- Keeps a robot joint's gear grease away from its motor, and lies clamped between gear and housing.
- Datum: the housing's shoulder is z 0, z pointing toward the gear.
- Housing bore: 110 H7. Motor windings begin 1 mm behind the shoulder.
- Gear: its 110 mm brim may be touched only outside 89 mm diameter. Inside that it is a thin diaphragm that flexes with each motor turn. Within 62 mm diameter the gear is hollow.
- Twelve M4 screws on a 102 mm circle, first at 15°, clamp gear and plate with about 5.6 kN each. A 3 mm dowel on the same circle, at 180°, clocks them.
- Shaft: 35 mm, up to 3,030 rpm, with a 35 x 45 x 5 lip seal.
- Quantity: 15,000 a year.

The gear's torque passes through this plate, yet most of the gear's face must not be touched. I turn it in 6061-T6, 3 mm thick and 109.96 mm across, so the housing's bore centres it and the seal with it.

A recess 1 mm deep, from 50 to 89.6 mm diameter, frees the diaphragm. The rim outside it carries the screws' 67 kN on about 3,000 mm², or 22 MPa.

The lip seal is 5 mm deep, too much for the plate, and the windings leave no room behind. So its seat stands toward the gear, in a 50 mm hub that fits the gear's hollow. A 1.5 mm lip with a 37 mm eye stops the seal and clears the shaft by 1 mm. The dowel's hole is 3.2 mm: it only clocks the plate, and the bore does the centring.

CAD program (build123d, mm):

```python
"""Large seal plate. Here the housing's shoulder lies at z -21, and the gear is toward -z."""

import functools
import math
from types import SimpleNamespace
from build123d import *

LARGE = SimpleNamespace(
    name="Large", r=57.5, end=-63.3, rim=36, slant=21, blend=7, crown=63, crown_tilt=4, crown_r=7, reliefs=(),
    post_r=49, post_angles=(0, 120, 240), post_tops=(60.5, 55.5, 55.5),
    posts=(10, 40, 40), post_notch=10, rib_angles=(30, 70, 290, 330),
    wall=4, floor=-11, cup_r=43.5, deck=14, deck_t=4.5, hub_r=25, room_from=0, room_r=53,  # casting
    boss_r=40, boss_angles=(50, 125, 235, 315), dowel_angles=(80, 330), boss_reach=1, lead_d=10,
    gear=25, gear_d=110, gear_circle=102, bolts=12, bolt=4, gear_bolt=30, out_circle=75, out_bolts=16, out_bolt=25,
    face=-57, spline_d=85, spline_t=10, flex_d=64, race_d=89, outer_from=-43, brim_t=3, shoulder=-21,
    flange_t=5, nose=-75, tube_d=22, tube_bore=18, press=0.05, tube_bearing=(20, 25, 4),
    stator_d=80, stator_bore=57, stack=(-17, 5), end_turns=3, motor=1.7,
    bearing=(30, 42, 7), bearing_z=9, seat_d=33, seal=(35, 45, 5), shaft_bore=24, shaft_end=27, ring_seat=30,
    star_z=19.5, star_r=19.2, arm_root=6.5, arm_blend=6, friction_t=0.8, clip=(28.6, 1.5), plate_z=24, plate_bore=47.6, spacer=6, board_dowel=(3, 16),
    solenoid=(13, 22, 20), solenoid_angle=180, solenoid_holes=17, solenoid_screw=3, pin_r=33, pin_d=6, guide_d=9,
    spring=(30.4, 38.4, 0.75, 1.4), spring_free=2.8, spring_force=315, preload=(35, 41, 0.4),  # bore, diameter, strip, fitted height
    track_r=(15.5, 21.5), board_r=52.6, notch=(40, 20, 25),  # notch: depth from the axis, width, angle
    plugs=dict(J1=(-3, 33), J2=(43, -12), J3=(-33, 20), J4=(32, -11), J5=(0, -35), J6=(-35, -17.5), J7=(-12, 39)),
    rated=130, peak=150)  # N m: the motor through a gear of 76% efficiency; the controller's limit
FIT = 0.04
LEAD_IN = 0.5
DIAPHRAGM_ROOM = 1
GEAR_DOWEL, DOWEL_PLAY = (3, 10), 0.1
METRIC = {2: (0.4, 2.4, 3.8, 1.5), 2.5: (0.45, 2.9, 4.5, 2), 3: (0.5, 3.4, 5.5, 2.5), 4: (0.7, 4.5, 7, 3), 5: (0.8, 5.5, 8.5, 4), 6: (1, 6.6, 10, 5)}


def tan(angle):
    return math.tan(math.radians(angle))


def polar(r, angle):
    return r * math.cos(math.radians(angle)), r * math.sin(math.radians(angle))


def spread(count):
    return [360 * (k + 0.5) / count for k in range(count)]


def circle(r, angles, z=0, flip=False):
    """Places on a bolt circle, their z up, or down if flipped."""
    return [Pos(*polar(r, a), z) * Rot(180 * flip, 0, 0) for a in angles]


def outline(corners):
    """A closed outline as steps (x, y, radius of the arc that leads there, + to the left). A corner's third number is its radius, or if negative its chamfer."""
    steps = []
    for before, corner, after in zip(corners[-1:] + corners[:-1], corners, corners[1:] + corners[:1]):
        at, size = Vector(*corner[:2]), corner[2] if len(corner) > 2 else 0
        if not size:
            steps.append((at.X, at.Y, 0))
            continue
        back, on = ((Vector(*p[:2]) - at).normalized() for p in (before, after))
        leg = -size if size < 0 else size / tan(back.get_angle(on) / 2)
        a, b = at + back * leg, at + on * leg
        steps += [(a.X, a.Y, 0), (b.X, b.Y, math.copysign(size, on.cross(back).Z) if size > 0 else 0)]
    return steps


def section(corners, plane=Plane.XZ):
    steps = outline(corners)
    with BuildSketch(plane) as sketch:
        with BuildLine():
            for a, b in zip(steps[-1:] + steps[:-1], steps):
                if b[2]:
                    RadiusArc(a[:2], b[:2], -b[2])
                else:
                    Line(a[:2], b[:2])
        make_face()
    return sketch.sketch


def ring_profile(bore, d, z0, z1, edge=0):
    return [(bore / 2, z0, -edge), (d / 2, z0, -edge), (d / 2, z1, -edge), (bore / 2, z1, -edge)]


def turned(corners):
    with BuildPart() as body:
        revolve(section(corners), Axis.Z)
    return body.part


def cut(feature, places=(Pos(),)):
    with Locations(*places):
        add(feature, mode=Mode.SUBTRACT)


def point_length(d):
    return d / 2 / tan(70)


@functools.cache
def drilled(d, depth):
    return turned([(0, 0), (d / 2, 0), (d / 2, -depth), (0, -depth - point_length(d))])


def gear_dowel_place(s, flip=False):
    return circle(s.gear_circle / 2, [180], s.shoulder, flip)


def seal_z(s):
    return s.shoulder - 1.5 - s.seal[2]


def seal_plate_profile(s):
    r, seat, eye, face = (s.gear_d - FIT) / 2, s.seal[1] / 2, s.seal[0] / 2 + 1, s.shoulder - s.brim_t
    hub, _ = diaphragm_recess(s)
    return [(seat, seal_z(s), -LEAD_IN), (hub, seal_z(s)), (hub, face), (r, face), (r, s.shoulder, -LEAD_IN), (eye, s.shoulder),
            (eye, s.shoulder - 1.5), (seat, s.shoulder - 1.5)]


def diaphragm_recess(s):
    """Its inner and outer radius. The plate bears on the flexspline's brim only, and leaves the diaphragm free to warp."""
    return s.seal[1] / 2 + 2.5, s.race_d / 2 + 0.3


s = LARGE

face, (inner, outer) = s.shoulder - s.brim_t, diaphragm_recess(s)
with BuildPart() as plate:
    revolve(section(seal_plate_profile(s)), Axis.Z)
    revolve(section(ring_profile(2 * inner, 2 * outer, face, face + DIAPHRAGM_ROOM)), Axis.Z, mode=Mode.SUBTRACT)
    cut(drilled(METRIC[s.bolt][1], s.brim_t), circle(s.gear_circle / 2, spread(s.bolts), s.shoulder))
    cut(drilled(GEAR_DOWEL[0] + 2 * DOWEL_PLAY, s.brim_t), gear_dowel_place(s))

result = plate.part
```
